We need the lever that carries a rear caster of an indoor robot and shares a spring strut with the drive wheel. Take the pivot axis as datum, y rearward, z up.

- Pivot: a 12 mm shaft in two flanged bushes, 14 mm outside; 46 mm over their flanges.
- Strut eye at y −51, z +100: bush 10 mm outside, 12 mm long, in a clevis 13 mm wide.
- Caster: M12 stem, upright, at y +89, with its seat at z +26.
- Rubber spring pressing down at y +62, z +44.
- Bump buffer above y +111, its face at z +51.7.
- A droop buffer with an M4 stud sits on the lever at y −17, z +74 and points rearward.

The lever swings 3° down and 4° up. Its upper end passes through a chassis opening 40 mm wide, from y −80 to −3. A sill puts 700 N on the caster; the strut pushes with up to 350 N. Floor dirt and damp reach it. Build 6,000 a year.

The lever has to turn a corner: the caster lies behind the pivot, the strut eye ahead of it and 100 mm up. At 6,000 a year I forge it in 6061, heat treated to T6, and anodise it against damp.

The web is 12 mm wide. The hub is 26 mm in diameter and the eye 19 mm. Both are forged 1 mm full on each face, then milled to 44 and 12 mm, because they run between clips and clevis cheeks. The forging drafts 3.5° both ways from a parting plane in the middle. Where the hub and the block round the caster rise from the web, the metal would fold at a sharp root, and it would not fill sharp outer edges. So the hub's root has a radius of 5 mm, the block's 3 mm and the outer edges 1.5 mm. Above the hub the web reaches 20 mm from the pivot: at 18.5 mm the root and the rounded edge would overlap by 0.6 mm. Where the roots run out at the web's sides, the die maker blends them into the rounded edges. The program leaves sharp the corners in which those sides meet the hub, the eye and the block's rear end; the die maker rounds them to 3 mm, or the metal could fold there too. The die's 1 mm radii at the ends of hub and eye, and at the eye's foot, go with the milled stock.

Round the caster the section widens to 26 mm and is 18 mm high, which gives the M12 thread its length. The top there also meets the rubber spring, and runs on along a 12 mm wide tail to the bump buffer. The draft lets it fall 0.6 mm from the middle to the spring's edge, which the rubber takes up.

The upright leg is weakest at the droop buffer's thread. The strut acts 28 mm ahead of the leg: 350 N × 28 mm = 9.8 N m, or about 50 MPa with the hole taken off.

The part in FreeCAD (millimetres):

```python
"""Caster rocker. The pivot axis lies along x at y = 116, z = 62; y points rearward and z up."""

import math
import FreeCAD as App
import Part
from FreeCAD import Vector

SIDES = (1, -1)
CASTER_HIGH = 88
REAR_CASTER_Y = 205
ROCKER_PIVOT = (116, 62)
ROCKER_EYE = (65, 162)
ROCKER_TOP = 106
RUBBER_Y = 178
HUB_D = 26
HUB_WIDE = 44
LINK_WIDE = 12
FORGE_DRAFT = 3.5
EDGE_R, HUB_ROOT, BLOCK_ROOT = 1.5, 5, 3  # the metal would fold at a sharp root, and not fill a sharp edge
SUNK = 0.02  # the roots are drawn so far inside web and bosses, so that no faces coincide
LAND = LINK_WIDE / 2 - SUNK
EYE_D, EYE_WIDE, FACE_STOCK = 19, LINK_WIDE + 0.02, 1  # hub and eye run between clips and cheeks, so their faces are forged full and milled
BUSH_D = 14
EYE_BUSH = 10
ROCKER_BUMP = (227, 123.7)
ROCKER_DROOP = (99, 136)
UP = (0, 0, 1)
PITCH = {3: 0.5, 4: 0.7, 5: 0.8, 6: 1, 8: 1.25, 12: 1.75}
SIDE_VIEW = App.Matrix(0, 0, 1, 0, 1, 0, 0, 0, 0, 1, 0, 0, 0, 0, 0, 1)  # x, y, z of a drawing become y, z, x


def tan(degrees):
    return math.tan(math.radians(degrees))


def sin(degrees):
    return math.sin(math.radians(degrees))


def turns(points):
    """Each corner of a polygon: its place, its radius, the ways back and on, and half its angle."""
    for before, corner, after in zip(points[-1:] + points[:-1], points, points[1:] + points[:1]):
        at = Vector(corner[0], corner[1], 0)
        back = (Vector(before[0], before[1], 0) - at).normalize()
        on = (Vector(after[0], after[1], 0) - at).normalize()
        yield at, corner[2], back, on, math.degrees(back.getAngle(on)) / 2


def outline(points, z):
    """A polygon at height z whose corners (u, v, radius) are rounded."""
    ends = []
    for at, r, back, on, half in turns(points):
        at = at + Vector(0, 0, z)
        middle = at + (back + on).normalize() * (r / sin(half) - r)
        ends.append((at + back * (r / tan(half)), middle, at + on * (r / tan(half))))
    edges = []
    for (start, middle, end), (following, _, _) in zip(ends, ends[1:] + ends[:1]):
        edges.append(Part.Arc(start, middle, end).toShape())
        if (following - end).Length > 1e-6:
            edges.append(Part.LineSegment(end, following).toShape())
    return Part.Wire(edges)


def shrunk(points, by):
    """An anticlockwise polygon drawn in all round; its arcs keep their centres."""
    drawn = []
    for at, r, back, on, half in turns(points):
        convex = 1 if on.cross(back).z > 0 else -1
        moved = at + (back + on).normalize() * (convex * by / sin(half))
        drawn.append((moved.x, moved.y, max(r - convex * by, 0.3)))
    return drawn


def oblong(x0, x1, y0, y1, radius):
    return [(x0, y0, radius), (x1, y0, radius), (x1, y1, radius), (x0, y1, radius)]


def prism(points, z0, z1, draft=0.0):
    """An outline at z0, raised or sunk to z1 and narrowing by the draft."""
    if not draft:
        return Part.Face(outline(points, min(z0, z1))).extrude(Vector(0, 0, abs(z1 - z0)))
    end = shrunk(points, abs(z1 - z0) * tan(draft))
    return Part.makeLoft([outline(points, z0), outline(end, z1)], True, True)


def peg(x, y, z0, z1, d, draft=0.0):
    """A round post or hole of diameter d at z0 that narrows toward z1. Its seam lies at low y, clear of the web."""
    base, along, high = Vector(x, y, z0), Vector(0, 0, 1 if z1 > z0 else -1), abs(z1 - z0)
    if draft:
        post = Part.makeCone(d / 2, d / 2 - high * tan(draft), high, base, along)
    else:
        post = Part.makeCylinder(d / 2, high, base, along)
    return post.rotated(base, along, -90)


def drilled(at, along, d, depth, tap=0, tap_depth=0, ream=0):
    """The metal that a hole takes away: a half section (r, z), revolved and aimed along the hole."""
    r, tip = (ream or d) / 2, d / 2 / tan(59)
    mouth = [(tap / 2, -0.2), (tap / 2, tap_depth), (r, tap_depth)] if tap else [(r, -0.2)]
    section = [(0, -0.2), *mouth, (r, depth - tip), (0, depth), (0, -0.2)]
    face = Part.Face(Part.makePolygon([Vector(u, 0, v) for u, v in section]))
    solid = face.revolve(Vector(0, 0, 0), Vector(0, 0, 1), 360)
    place = App.Placement(Vector(*at), App.Rotation(Vector(0, 0, 1), Vector(*along)))
    return solid.transformed(place.toMatrix())


def tapped(at, along, size, deep, through=False):
    """A tapped hole: blind, or through a wall of that thickness."""
    pitch = PITCH[size]
    drill = math.ceil(round(size - pitch, 2) * 10) / 10
    return drilled(at, along, drill, deep + 3 * pitch + 0.3 * drill, size, deep + 2 * pitch * bool(through))


def forged(points, wide):
    """A side view (y, z), forged to that width: it narrows both ways from the parting at x = 0, and its outer edges are rounded."""
    solids = []
    for side in SIDES:
        half = prism(points, 0, side * wide / 2, FORGE_DRAFT)
        half = half.makeFillet(EDGE_R, [e for e in half.Edges if abs(e.CenterOfMass.z) > wide / 2 - 0.01])
        solids.append(half.transformed(SIDE_VIEW))
    return solids


def roots(foot, boss, radius, web, side):
    """The radius where a boss rises from one of the web's faces: drawn on a foot that lies in the web, and cut off at the web's sides."""
    half = foot.fuse(boss).removeSplitter()
    land = [f for f in half.Faces if abs(f.CenterOfMass.z - side * LAND) < 1e-3][0]
    inner = min(land.Wires, key=lambda w: w.Length)
    half = half.makeFillet(radius, inner.Edges)
    half = half.common(prism(shrunk(web, SUNK), 0, side * (LAND + radius + 1), FORGE_DRAFT)).removeSplitter()
    return half.transformed(SIDE_VIEW)


def forged_boss(y, z, d, wide):
    return [peg(y, z, 0, side * (wide / 2 + FACE_STOCK), d, FORGE_DRAFT).transformed(SIDE_VIEW) for side in SIDES]


def face_cuts(pivot, eye):
    return [peg(*at, side * wide / 2, side * (wide / 2 + 2 * FACE_STOCK), d).transformed(SIDE_VIEW)
            for at, d, wide in ((pivot, HUB_D, HUB_WIDE), (eye, EYE_D, EYE_WIDE)) for side in SIDES]


def link_bores(pivot, eye):
    return [drilled((wide / 2, *at), (-1, 0, 0), d - 0.3, wide + 6, ream=d)
            for at, d, wide in ((pivot, BUSH_D, HUB_WIDE), (eye, EYE_BUSH, LINK_WIDE))]


ROCKER_HOLES = link_bores(ROCKER_PIVOT, ROCKER_EYE) + [
    tapped((0, REAR_CASTER_Y, CASTER_HIGH), UP, 12, ROCKER_TOP - CASTER_HIGH, True),
    tapped((0, *ROCKER_DROOP), (0, -1, 0), 4, 7),
]


def rocker_forging():
    (py, pz), (ey, ez), back, tail, top = ROCKER_PIVOT, ROCKER_EYE, ROCKER_DROOP[0], ROCKER_BUMP[0] + 11, ROCKER_TOP - 0.01
    # Corners of 4 leave room for the rounded edges
    web = [(ey, ez - 7, 4), (82, ez - 7, 4), (86, ez - 16, 8), (87, 118, 20), (py - 10, pz - 3, 4), (py + 5, pz - 10, 4),
           (REAR_CASTER_Y - 20, 90, 20), (REAR_CASTER_Y + 8, 90, 4), (tail, 95, 4),
           (tail, top, 4), (RUBBER_Y - 10, top, 4), (py + 10, pz + 18, 8), (py - 3, pz + 23, 6), (back, 122, 10),
           (back, ez - 10, 10), (84, ez + 7, 12), (ey, ez + 7, 4)]
    seat = oblong(RUBBER_Y - 12, REAR_CASTER_Y + 14, CASTER_HIGH - 1.5, ROCKER_TOP, 4)
    right, left = forged(web, LINK_WIDE)
    forging = right.fuse(left).removeSplitter()
    for parts in (
        forged(seat, 26),
        forged_boss(py, pz, HUB_D, HUB_WIDE) + forged_boss(ey, ez, EYE_D, EYE_WIDE),
        [roots(peg(py, pz, 0, side * LAND, HUB_D + 2 * HUB_ROOT),
               peg(py, pz, 0, side * (LAND + HUB_ROOT), HUB_D - 2 * SUNK, FORGE_DRAFT), HUB_ROOT, web, side)
         for side in SIDES],
        [roots(prism(shrunk(seat, -BLOCK_ROOT), 0, side * LAND),
               prism(shrunk(seat, SUNK), 0, side * (LAND + BLOCK_ROOT), FORGE_DRAFT), BLOCK_ROOT, web, side)
         for side in SIDES],
    ):
        forging = forging.multiFuse(parts).removeSplitter()
    return forging


rocker = rocker_forging()
rocker = rocker.cut(face_cuts(ROCKER_PIVOT, ROCKER_EYE)).removeSplitter()
caster_face = Part.makeBox(40, 40, CASTER_HIGH - 80, Vector(-20, REAR_CASTER_Y - 20, 80))
rocker = rocker.cut([caster_face, *ROCKER_HOLES]).removeSplitter()

result = rocker
Part.show(result)
```
